Behind the plastic cover of a robot's front bumper, a stiff member must pass any push to two guide rods. The rods are 16 mm thick, end in one plane 112 mm to either side of the middle, and have M6 threads 14 mm deep in their ends. The cover is 412 mm long; two M6 × 20 screws hold it from the front, 153 mm either side of the middle at the rods' height, with 11 mm of grip. Its back has a recess for the member, 336.4 mm long, 30.4 high and 12 deep, with corners of 6 mm. The recess is centred on the middle and on the rods' height, and it opens in the plane of the rods' ends. If the robot fails to stop, its wheels push with up to 500 N, at worst on the cover's very end. It stands outdoors, and 150 are made a year.

A push on the cover's end, 94 mm outside a rod, bends this member with 500 × 94 = 47 N m. A flat bar can take that, so there is no reason to fold or weld anything. It is laser-cut from 12 mm 6061 plate, 336 × 30 mm, and drilled in a jig.

The weakest section is at a rod's screw, where the countersink takes 13.4 of the 30 mm. Even if that width is counted as lost through the full thickness, the stress is 47,000 / 398 = 118 MPa, well under the yield of some 275.

The rods' screws are countersunk, so the front face stays flat against the cover. The cover's screws go into threads cut right through the bar. They engage 9 mm, and no loose nuts are needed behind it. The corners are rounded to 7 mm.

The model, in build123d:

```python
"""Bumper bar, drawn at its place in the robot: the middle is x = 0, the rods lie at z = 172 and end at y = -260, and the front looks toward -y."""

from typing import NamedTuple
from build123d import *

SIDES = (-1, 1)
DOWN = (Align.CENTER, Align.CENTER, Align.MAX)
CUT = Mode.SUBTRACT
BUMPER_Y = (-290, -260, -224)
ROD_X = 112
ROD_Z = 172
BUMPER_BAR = (336, 12, 30)
PITCH = {2: 0.4, 3: 0.5, 4: 0.7, 5: 0.8, 6: 1, 8: 1.25}
CLEARANCE = {2: 2.4, 3: 3.4, 4: 4.5, 5: 5.5, 6: 6.6, 8: 9}
CAP, BUTTON, SUNK, HEX, GRUB = "ISO4762", "ISO7380", "ISO10642", "ISO4017", "ISO4026"
HEADS = {  # across, high, key
    CAP: {2: (3.8, 2, 1.5), 3: (5.5, 3, 2.5), 4: (7, 4, 3), 5: (8.5, 5, 4), 6: (10, 6, 5), 8: (13, 8, 6)},
    BUTTON: {3: (5.7, 1.65, 2), 4: (7.6, 2.2, 2.5), 5: (9.5, 2.75, 3), 6: (10.5, 3.3, 4)},
    SUNK: {3: (6.72, 1.86, 2), 4: (8.96, 2.48, 2.5), 5: (11.2, 3.1, 3), 6: (13.44, 3.72, 4)},
    HEX: {8: (13, 5.3, 0)},
    GRUB: {3: (0, 0, 1.5), 5: (0, 0, 2.5)},
}


def facing(point, way, x_dir=None):
    """A place at `point` whose z axis looks along `way`."""
    return Location(Plane(point, x_dir or ((0, 1, 0) if abs(way[0]) > 0.9 else (1, 0, 0)), way))


def rod(d, z0, z1, mode=Mode.ADD):
    with Locations((0, 0, (z0 + z1) / 2)):
        return Cylinder(d / 2, abs(z1 - z0), mode=mode)


def rounded_polygon(corners):
    """A sketch through corners (x, y, radius)."""
    if sum(a[0] * b[1] - a[1] * b[0] for a, b in zip(corners, corners[1:] + corners[:1])) < 0:
        corners = corners[::-1]
    with BuildSketch(mode=Mode.PRIVATE) as outline:
        Polygon(*[c[:2] for c in corners], align=None)
        for x, y, r in corners:
            if r:
                fillet(outline.vertices().sort_by_distance((x, y, 0))[0], r)
    return outline.sketch


class Screws(NamedTuple):
    """A set of like screws: the seats of their heads, repeated in each frame."""

    standard: str
    d: float
    length: float
    seats: list
    frames: tuple = (Pos(),)

    @property
    def places(self):
        return [frame * seat for frame in self.frames for seat in self.seats]

    def seen_from(self, frame):
        """The same screws in the coordinates of a piece that stands at `frame`."""
        return self._replace(seats=[frame.inverse() * place for place in self.places], frames=(Pos(),))


def clear_for(screws, depth=None, sunk=0, start=0):
    """Clearance holes under the heads, with countersinks, or with counterbores `sunk` deep."""
    across, high, _ = HEADS[screws.standard][screws.d]
    with Locations(*screws.seats):
        rod(CLEARANCE[screws.d], 0.5 - start, -(depth or screws.length), CUT)
        if screws.standard == SUNK and not start:
            Cone(screws.d / 2, across / 2, high, align=DOWN, mode=CUT)
        if sunk:
            rod(round(across + 1), 0, sunk, CUT)


def tap_for(screws, grip, depth, blind=True):
    """Tapped holes that begin `grip` under the heads; a blind one is drilled three pitches deeper."""
    with Locations(*screws.seats):
        rod(screws.d, 0.5 - grip, -grip - depth, CUT)
        if blind:
            rod(screws.d - PITCH[screws.d], -grip, -grip - depth - 3 * PITCH[screws.d], CUT)


Y = (0, 1, 0)
FRONT = (0, -1, 0)
BUMPER_SCREWS = Screws(CAP, 6, 20, [facing((s * 153, BUMPER_Y[0] + 7, ROD_Z), FRONT) for s in SIDES])
ROD_SCREWS = Screws(SUNK, 6, 20, [facing((s * ROD_X, BUMPER_Y[1] - BUMPER_BAR[1], ROD_Z), FRONT) for s in SIDES])


def along_y(section, y0, y1, mode=Mode.ADD):
    """Extrudes a sketch drawn in (x, z) from y0 to y1."""
    return extrude(Plane.XZ.offset(-y0) * section, amount=y1 - y0, dir=Y, mode=mode)


def rectangle(u0, u1, v0, v1, r=0):
    return rounded_polygon([(u0, v0, r), (u1, v0, r), (u1, v1, r), (u0, v1, r)])


length, thick, high = BUMPER_BAR
with BuildPart() as bar:
    along_y(rectangle(-length / 2, length / 2, ROD_Z - high / 2, ROD_Z + high / 2, 7), BUMPER_Y[1] - thick, BUMPER_Y[1])
    clear_for(ROD_SCREWS)
    tap_for(BUMPER_SCREWS, BUMPER_Y[1] - thick - BUMPER_SCREWS.seats[0].position.Y, thick, blind=False)

result = bar.part
```
